Two joints of a robot arm each bolt a cast aluminium hub, 12 mm thick, to a gear's output with eight M8 cap screws on a 55 mm circle. A part is needed between the screw heads, 13 mm across, and the hub, so that the heads do not sink in. Each screw is tightened to about 20 kN. The machined seat on the hub is at least 70 mm across, and its central opening is 28 mm in one joint and 40 mm in the other. A cable tube with an end bush 26.3 mm across stands in the middle. The space is closed and dry. The yearly need is 2,000.

Directly under a head, 20 kN on the 69 mm² between a 9 mm hole and the 13 mm rim is 290 N/mm², and a heat-treated casting yields near 170. Steel 3 mm thick spreads the load at 45° to a 19 mm circle. Less the hole and what falls outside the ring or over the larger opening, about 180 mm² remains, or 111 N/mm².

Loose washers would not do: a 16 mm one reaches 35.5 mm from the centre, past the edge of the seat. One ring carries all eight heads. Its 69 mm outside covers them, as they reach 34 mm out, and stays on the seat. The 28 mm bore leaves 0.85 mm round the cable bush. It is a flat shape with round holes, so it is laser cut from S355 sheet and needs no machining.

The model, in CadQuery:

```python
"""Screw ring 32."""

import cadquery as cq

CLEAR = {2.5: 2.9, 3: 3.4, 4: 4.5, 5: 5.5, 6: 6.6, 8: 9, 12: 13.5}
CAP_HEAD = {2.5: (4.5, 2), 3: (5.5, 2.5), 4: (7, 3), 5: (8.5, 4), 6: (10, 5), 8: (13, 6), 12: (18, 10)}  # ISO 4762: diameter, key

SCREW_RING_T = 3

tube_d = 23
out_pcd = 55
out_m = 8


def screw_ring_outline():
    """The steel ring that spreads the output screws' load over the casting."""
    return (
        cq.Workplane("XY")
        .circle((out_pcd + CAP_HEAD[out_m][0] + 1) / 2)
        .circle((tube_d + 5) / 2)
        .polarArray(out_pcd / 2, 22.5, 360, 8)
        .circle(CLEAR[out_m] / 2)
    )


result = screw_ring_outline().extrude(SCREW_RING_T)
```
